Job: pass a servo's motion to a drive rod that tilts a robot's forearm. The forearm's tail is 35 mm long and must copy the servo's angle exactly, so the rod's M3 pin belongs 35 mm from the servo's axis. The upper arm swings about that same axis, and it and the rod are both 80 mm between pivots.

The servo has a single-armed plastic horn. Its hub is 7.2 mm across and must pass through this piece; the arm lies flat against one face, 16.5 mm long, with an M2 hole 13 mm from the axis. The rod runs 0.2 mm from the face on the same side as the arm. The servo stalls at 0.18 N m, and at the end of travel the rod stands only 20 degrees off the line of the crank. Indoor use, 1,000 a year.

An equal 35 mm on crank and tail makes a parallelogram, so the pin distance is fixed and the rest is a small lever. I cut it by laser from 3 mm acrylic.

The hub passes through a 7.4 mm hole, which centres the lever. One M2 screw in a 2.2 mm hole, 13 mm out, carries the torque: 180/13 = 14 N at stall.

The hub's hole takes out much of the root, so that end has a 6.5 mm radius. Even if the full stall torque crossed what remains, that would be 180 N mm on about 69 mm³, or 2.6 MPa. From there the sides taper to a 4 mm radius round the 3.2 mm pin hole.

With the rod 20 degrees off line, stall pulls it with 180/(35 × sin 20°) = 15 N. The eye has 4.8 x 3 mm of acrylic beside its hole, so that is about 1 MPa.

CAD program (CadQuery, mm):

```python
"""Elbow crank."""

import math
import cadquery as cq

SHEET = 3  # black cast acrylic, gauged to 0.1 either way
PLAY = 0.2  # the hub's hole is this much wider than the hub
M3_HOLE = 3.2
M2_HOLE = 2.2
HORN_HUB = 7.2
HORN_SCREW_R = 13
CRANK_L = 35
EYE_R = 4
BEAM_ROOT_R = 6.5


def tapered_bar(length, radius_a, radius_b):
    """Two round ends and their common tangents."""
    splay = math.acos((radius_a - radius_b) / length)
    x, y = math.cos(splay), math.sin(splay)
    return (
        cq.Workplane("XY")
        .moveTo(radius_a * x, radius_a * y)
        .threePointArc((-radius_a, 0), (radius_a * x, -radius_a * y))
        .lineTo(length + radius_b * x, -radius_b * y)
        .threePointArc((length + radius_b, 0), (length + radius_b * x, radius_b * y))
        .close()
    )


def horn_holes():
    return (
        cq.Workplane("XY")
        .circle((HORN_HUB + PLAY) / 2)
        .pushPoints([(HORN_SCREW_R, 0)])
        .circle(M2_HOLE / 2)
        .extrude(SHEET)
    )


crank = (
    tapered_bar(CRANK_L, BEAM_ROOT_R, EYE_R)
    .extrude(SHEET)
    .cut(horn_holes())
    .cut(cq.Workplane("XY").center(CRANK_L, 0).circle(M3_HOLE / 2).extrude(SHEET))
)

result = crank
```
